The round front guard of a desk fan is turned by hand to steer the air, and must then stay as set. This part sits behind its hub and supplies the friction. Sizes in mm, from the front face of the fixed hub.

- Fixed hub: flat, 26 diameter, with a post of 10.2 in its middle.
- Guard: flat back, 34 diameter, with a bore that opens to 12.1 at the back.
- When the guard's knob is tight, the guard's back is 2.0 from the hub. Each turn back frees another 0.7.
- Tight: the guard keeps its direction. One turn back: it turns easily by hand, without rattling.
- The part stays on the fixed hub when the guard is taken off.
- Indoor dust, 0 to 40 °C; 200,000 a year.

Friction needs a steady push over a gap that moves by 0.7 mm, which calls for something soft. A ring of microcellular polyurethane foam, 3 mm thick, is squeezed by 1 mm when the knob is tight. One turn back leaves 0.3 mm of squeeze. Kept squeezed for months, this foam loses only about a tenth of the squeeze, 0.1 mm, and keeps 0.2 mm, so the guard turns easily but still has no play. EVA foam commonly stays thinner by a third of the squeeze or more, here 0.33 mm, so one turn back would then leave a gap and the guard could rattle.

The outer diameter of 25 mm leaves 0.5 mm to the edge of the fixed hub, which allows for sticking it on by hand. The 12 mm bore clears the post by 0.9 mm all round, so the foam does not ride up on it.

The ring is punched from self-adhesive sheet with a steel-rule die. The adhesive faces the fixed hub, and the bare foam rubs on the guard.

The model, in CadQuery:

```python
"""Thrust washer. Stuck to the fixed hub; its friction keeps the guard's direction."""

import cadquery as cq

FOAM_T = 3  # microcellular polyurethane, which stays springy when kept squeezed
WASHER_D = 25
WASHER_BORE = 12

result = (
    cq.Workplane("XY")
    .circle(WASHER_D / 2)
    .circle(WASHER_BORE / 2)
    .extrude(FOAM_T)
)
```
